A gearbox on a sliding plate must be pushed toward a rack until its pinion runs with 0.08 mm of backlash, and be kept from backing away. This part sits on the deck behind the plate and gives the push its support.

Datum: the pinion's line across the track, the deck's top, and the sliding plate's rear edge when in mesh.
- The plate is 15 mm thick. To free the teeth it must be able to draw back 8.5 mm.
- A bracket's foot begins 26 mm behind the plate's rear edge, on one side only, from 9.5 mm beside the pinion's line.
- The deck has two M8 threads, 60 mm to each side of the pinion's line and 17 mm behind the plate's rear edge.
- The push is an M8 screw with a lock nut, reached from behind.
- The teeth push back with up to 1 kN.
- One per track, so 80 a year; indoors, oil and dust.

Room is tight: 26 mm less the 8.5 mm of retreat leaves 17.5 for the part. A flat bar 16 mm deep fits, placed 9 mm behind the plate.

The push screw's thread is in line with the pinion, so pushing does not turn the plate in its slots. It lies 9 mm above the deck, where the whole 8 mm screw meets the plate's edge.

The bar is 20 mm high and 170 long, held by two M8 screws in 9 mm holes 120 apart. Taken as a beam between them, 1 kN gives a moment of 30 N m. Beside the threaded hole 12 x 16 mm remain, so the stress is about 59 MPa. It bends about 0.025 mm, well below the backlash set.

Bright S235 bar needs no milling. It is sawn, then drilled from two sides in a jig.

The model, in build123d:

```python
"""Mesh adjuster. Its push screw stands in line with the pinion and sets the backlash.
y = 0 is the middle of the bar, 17 mm behind the plate's rear edge; +y points away from the plate."""

from build123d import *

ADJUSTER = (170, 16, 20)
ADJUSTER_HOLD = 120
ADJUSTER_PUSH_Z = 9
CLEAR = {4: 4.5, 5: 5.5, 6: 6.6, 8: 9, 10: 11, 12: 13.5, 16: 17.5}
ON_Z = (Align.CENTER, Align.CENTER, Align.MIN)


def facing(origin, way, x_dir=None):
    """The place of a round part whose +z points that way."""
    return Location(Plane(origin, x_dir=x_dir, z_dir=way))


with BuildPart() as p:
    Box(*ADJUSTER, align=ON_Z)
    with GridLocations(ADJUSTER_HOLD, 0, 2, 1):
        Hole(CLEAR[8] / 2)
    with Locations(facing((0, 0, ADJUSTER_PUSH_Z), (0, 1, 0))):
        Hole(8 / 2)

result = p.part
```
